The scrubbing brush under a pool robot moves 8 mm to and fro, driven by a small upright crank through the floor of the tub. Heights are from the pool floor. The shaft runs in two flanged plain bushes: one with a 12 mm bore from z 32 to 41, flange down, and one with a 10 mm bore from z 67 to 77, flange up. It is fitted from below. On top, from z 77.4, a bevel pinion with a flatted 9 mm bore, 7.8 mm deep, drives it at 210 rpm and is held by a 2.9 mm screw. At the bottom a one-piece acetal link with a 22.4 mm bore, 5.6 mm thick, lies at z 26 to 31.6 and pushes the brush with 20 N. Chlorinated water and grit surround it. We build 12,000 robots a year, with one crank in each.

An 8 mm stroke needs a throw of 4 mm. A small pin at the bottom would need a screw and washer to keep the link on, so I use an eccentric, 22 mm across. It covers the 12 mm journal with 1 mm to spare at its near side, so the closed link drops over the shaft from above. A 29 mm flange under the eccentric carries it.

The loads are small. The brush's 20 N gives 0.08 N m, and about 25 N at the lower bush, or 0.2 MPa. Moulded acetal carries that and doesn't rust, but the link is acetal too, and acetal squeaks and wears fast on itself. So the crank must be moulded in unfilled PBT instead, which carries the load as well, doesn't rust and slides well in an acetal link.

The shaft steps down toward the top: 11.94 mm in the lower bush, 9.95 mm in the upper one, then a 9 mm end with a flat for the pinion. So it enters from below.

A 5.4 mm core runs up most of the shaft, and a 17 mm pocket hollows the eccentric. That keeps walls even, so the journals stay round as they cool.

The model, in CadQuery:

```python
"""Crank."""

import math
import cadquery as cq

DRAFT = 1
PILOT = {2.9: 2.35, 3.5: 2.8, 4.2: 3.4}  # by thread-forming screw
UPPER_BUSH = (10, 10, 18)
LOWER_BUSH = (12, 9, 20)
BUSH_T = 1
FLOOR_Z = 32
CRANK_TOP = 77.4
THROW = 4
ECCENTRIC_D = 22
LINK_Z = 26
UPPER_BUSH_Z = CRANK_TOP - 0.3 - BUSH_T
CRANK_STEP = UPPER_BUSH_Z - UPPER_BUSH[1]


def rise(length, angle=DRAFT):
    return abs(length) * math.tan(math.radians(angle))


def peg(spot, d, length, draft=0.5, plane="XY"):
    """A round boss or core pin, d across at the spot, that narrows by its draft."""
    return cq.Workplane(plane, origin=spot).circle(d / 2).extrude(length, taper=draft)


def flatted(spot, d, flat, length, draft=0):
    """A round with one flat, on the side of the plane's y, that narrows by its draft."""
    rows = cq.Workplane("XY", origin=spot)
    for z, less in ((0, 0), (length, rise(length, draft))):
        r, y = d / 2 - less, d / 2 - flat - less
        x = math.sqrt(r * r - y * y)
        rows = rows.workplane(offset=z).moveTo(x, y).threePointArc((0, -r), (-x, y)).close()
    return rows.loft(ruled=True)


CRANK_END = 7.8
CRANK_END_D = 9
CRANK_FLAT = 0.8

foot, shoulder = LINK_Z - 0.3, FLOOR_Z - 0.3
crank = (
    peg((0, THROW, foot - 2), ECCENTRIC_D + 7, 2, 0)
    .union(peg((0, THROW, foot), ECCENTRIC_D, shoulder - foot))
    .union(peg((0, 0, shoulder), LOWER_BUSH[0] - 0.06, LOWER_BUSH[1] + 0.5, 0.55))
    .union(peg((0, 0, shoulder), LOWER_BUSH[0] - 0.4, CRANK_STEP - shoulder, 0.6))
    .union(peg((0, 0, CRANK_STEP), UPPER_BUSH[0] - 0.05, CRANK_TOP - CRANK_STEP, 0.55))
    .union(flatted((0, 0, CRANK_TOP), CRANK_END_D, CRANK_FLAT, CRANK_END - 0.05, 0.8))
    .cut(peg((0, THROW, foot - 2), ECCENTRIC_D - 5, 5.2, 2))
    .cut(peg((0, 0, foot), 5.4, CRANK_TOP - foot - 3.5))
    .cut(peg((0, 0, CRANK_TOP + CRANK_END), PILOT[2.9], 9, plane="YX"))
)

result = crank
```
